A robot's forearm is a thin tube, and the wrist joint at its end needs something firm to screw to. Taking the tube's end as zero: the tube is 75 mm across, bored to 70.6 mm for the last 21 mm, with a groove 72.6 mm across for a snap ring 1.5 mm thick between 5.9 and 7.6 mm inside, and a keyway for a 3 mm pin. The wrist's collar begins 0.4 mm outside the tube, has a 66 mm bore 8 mm deep, and holds its neighbour by eight radial M3 screws 4.7 mm from zero. A second 3 mm pin at that height, midway between two screws and on the side opposite the keyway, sets the wrist's angle. Bending or twisting reaches 30 N m. Three wires with crimped ends pass through. 6,000 a year are needed.

A separate ring lets the forearm tube be bored straight through, while the threads get the metal they need. I turn it from 6061-T6 tube and tap it.

One end, 70.5 mm across and 20 mm long, is bonded into the tube with 0.05 mm round it for adhesive. Twisted with 30 N m, the bond sees roughly 30,000/35.25 = 850 N over 4,400 mm², about 0.2 MPa. Bent with as much, it sees up to 30,000/(π × 35.25² × 20), about 0.4 MPa. A groove for the snap ring and a 3 mm pin back it up, so a failed bond can neither pull out nor spin. It can work loose, though: the pin reaches 0.9 mm into the keyway, and 850/(3 × 0.9) = 315 MPa is over the 276 MPa at which the tube's 6061-T6 yields. An arm with play here must be taken out of use.

The other end is a 65.9 mm spigot with a wall of 5.45 mm, nearly two diameters of M3 thread. Each screw sees 30/(8 × 0.033) = 114 N in twisting, and the outermost up to twice that, 227 N, in bending. A thin rim 72 mm across separates the two and sets the depth. Inside, the bore opens from 55 to 65.5 mm by a cone, which saves weight and gives the wires no square step there. The ring's inner end is still one: it stands 2.25 mm in from the tube's 70 mm bore, with only a 0.4 mm chamfer, so the crimped ends are taped together and drawn past it on a cord.

The model, in CadQuery:

```python
"""Wrist adapter."""

from math import cos, radians, sin
import cadquery as cq

LEAD = 0.4  # lead-in chamfer
SEAM_SLIP = 0.1
KEY_D = 3
KEY_PRESS = 0.02


class SMALL:
    r = 37.5  # housing
    seam = 8  # shoulder to the neighbour, under the band
    gap = 0.4  # collar's end to the neighbour
    band = 1
    spigot_r, spigot, seam_m, seam_n, seam_at = 33, 8, 3, 8, 3.3


SLIDE_RING = 0.5
SNAP_PLAY = 0.1
SPIGOT_WALL = 7.5
ADAPTER_LAP = 20
ADAPTER_R, ADAPTER_KEY_AT, ADAPTER_SNAP_AT = 35.3, -3, -7.5
ADAPTER_SNAP = (ADAPTER_R + 1, 2.3, 1.5)
SEAM_KEY_L, SEAM_KEY_IN = 6, 3.8
SMALL.collar_r = SMALL.r - SMALL.band - SLIDE_RING


def radial(r, angle, z):
    """A place on a barrel about z, with its own z pointing outward."""
    x, y = cos(radians(angle)), sin(radians(angle))
    return cq.Workplane(cq.Plane(origin=(r * x, r * y, z), xDir=(0, 0, -1), normal=(x, y, 0)))


def spaced(count, start=0):
    return [start + 360 * k / count for k in range(count)]


ADAPTER_KEY = radial(ADAPTER_SNAP[0] - 0.1, 180, ADAPTER_KEY_AT)  # the pin's outer end
ADAPTER_GROOVE_R = ADAPTER_R - ADAPTER_SNAP[1] - 0.2


def half_section(outside, inside=()):
    """Half the section of a round piece, from its outside and inside, both listed upward."""
    return cq.Workplane("XZ").polyline([*outside, *inside[::-1]]).close()


def ring_section(inner, outer, low, high):
    return half_section([(inner, low), (outer, low), (outer, high), (inner, high)])


def seam_threads(j, z):
    """Mouths of the radial threads in a spigot."""
    return [radial(j.spigot_r, angle, z) for angle in spaced(j.seam_n, 180 / j.seam_n)]


def seam_key(j, z):
    """Mouth of the hole for the pin that lets a spigot into its collar at one angle only."""
    return radial(j.spigot_r, 0, z)


def adapter_groove():
    """The flanks of the groove, half in the tube and half in the adapter, into which the snap ring springs."""
    return ADAPTER_SNAP_AT - SNAP_PLAY, ADAPTER_SNAP_AT + ADAPTER_SNAP[2] + SNAP_PLAY


def wrist_adapter_section():
    j = SMALL
    lap, spigot, end = ADAPTER_R - 0.05, j.spigot_r - SEAM_SLIP / 2, j.gap + j.spigot - 0.2
    outside = [(lap, -ADAPTER_LAP), (lap, 0), (j.collar_r, 0), (j.collar_r, j.gap), (spigot, j.gap), (spigot, end)]
    inside = [(lap - 2.5, -ADAPTER_LAP), (lap - 2.5, -13), (j.spigot_r - 5.5, -7), (j.spigot_r - 5.5, end)]
    return outside, inside


adapter = (
    half_section(*wrist_adapter_section())
    .revolve(360, (0, 0, 0), (0, 1, 0))
    .faces("<Z or >Z").edges("%CIRCLE").chamfer(LEAD)
)
for mouth in seam_threads(SMALL, SMALL.seam - SMALL.seam_at):
    adapter = adapter.cut(mouth.circle(SMALL.seam_m / 2).extrude(-SPIGOT_WALL))
adapter = (
    adapter
    .cut(seam_key(SMALL, SMALL.seam - SMALL.seam_at).circle((KEY_D - KEY_PRESS) / 2).extrude(-SEAM_KEY_IN))
    .cut(ADAPTER_KEY.circle((KEY_D - KEY_PRESS) / 2).extrude(-SEAM_KEY_L))
    .cut(ring_section(ADAPTER_GROOVE_R, ADAPTER_R, *adapter_groove()).revolve(360, (0, 0, 0), (0, 1, 0)))
)

result = adapter
```
